A chest has a drop-front desk under its top. A rail across the front stiffens the top and receives the desk's lock. Dimensions are in mm from the case's front face, the underside of the top and the middle of the width.

- The top is mahogany, 22 thick and 480 deep, with its grain along the width. It carries 500 N in the middle.
- The case's ends stand 1,096 apart. They may be cut 6 deep, from 4 behind the front face.
- The desk's front, when shut, has its upper edge 32 below the top. It must not be pinched. It is mahogany with its grain along the width, and stands 226 above its hinge.
- The lock's bolt is 34 wide and 5 thick, central, with its mid-plane 16.5 behind the front. It rises 8 above that edge.
- Guide strips under the top begin 43 behind the front.
- The front edge is seen. Rooms vary from 35 to 65 % humidity.
- 60 a year.

The bolt rises only 8, so the rail must come down close to the desk's front and yet not sag onto it. Alone, the top would sag 500 × 1,096³ / (48 × 9,000 × 426,000) = 3.6 mm. A rail 40 deep and 28 high, glued beneath, makes a T-section over two and a half times as stiff, and the sag falls to about 1.3 mm. Its underside leaves 4 mm over the desk's front at 50 % humidity. By 65 % mahogany takes up about 2.8 % more moisture, and the front and the rail, together 254 across the grain, swell 254 × 0.0024 × 2.8 = 1.7 mm. Swelling and sag together take 3 of the 4, so the front stays free. A rail 30 high would sag a little less, 1.2, but leave a gap of only 2, and in damp the loaded top would pinch the desk's front by 0.9. At 35 % humidity the gap grows, and the bolt still enters by 2.6.

The designer of the case's ends is asked to cut the housings for this rail 28 high, so that no slot shows beneath it.

It is mahogany, like the top, with its grain the same way, so the glue line isn't strained by damp. It is sawn, routed and varnished.

Each end has a tenon 6 long, 20 wide and the full 28 high. The corners are notched 10 back from both faces, so shoulders hide the cut in the case's end. In the underside is a mortise 40 × 7 and 8 deep, centred 16.5 from the front. The bolt enters it by 4 and has about 3 to spare at each end and 1 on each face.

CAD program (CadQuery, mm):

```python
"""Top rail, as it lies in the chest. The origin is the rail's middle: its front face, flush with the case's, is at
y = -20, and its upper face, glued under the top, at z = 14."""

import cadquery as cq

FIT = 0.2                                                 # added to the mortise's length and width
PLAY = 1
CORNER = 2
HOUSING = 6
NOTCH = 10
WIDTH = 1140
BOARD = 22
INSIDE = WIDTH - 2 * BOARD
TOP_RAIL_H = 28                                           # leaves 4 over the desk's front, for swelling and sag
TOP_RAIL_W = 40
BOLT_W = 34
BOLT_T = 5
BOLT_DEPTH = 5.5
THROW = 8


def housed_board(span, width, thickness, tenon):
    """A board with a shouldered tenon at each end."""
    notches = (
        cq.Workplane("XY")
        .rarray(span + 2 * NOTCH, width, 2, 2)
        .rect(2 * NOTCH, 2 * NOTCH)
        .extrude(thickness / 2, both=True)
        .edges("|Z")
        .fillet(CORNER)
    )
    return cq.Workplane("XY").box(span + 2 * tenon, width, thickness).cut(notches)


bolt_mortise = (
    cq.Workplane("XY", origin=(0, -TOP_RAIL_W / 2 + BOARD - BOLT_DEPTH, -TOP_RAIL_H / 2))
    .rect(BOLT_W + 6 * PLAY + FIT, BOLT_T + 2 * PLAY + FIT)
    .extrude(THROW)
    .edges("|Z")
    .fillet(CORNER)
)

rail = housed_board(INSIDE, TOP_RAIL_W, TOP_RAIL_H, HOUSING).cut(bolt_mortise)

result = rail
```
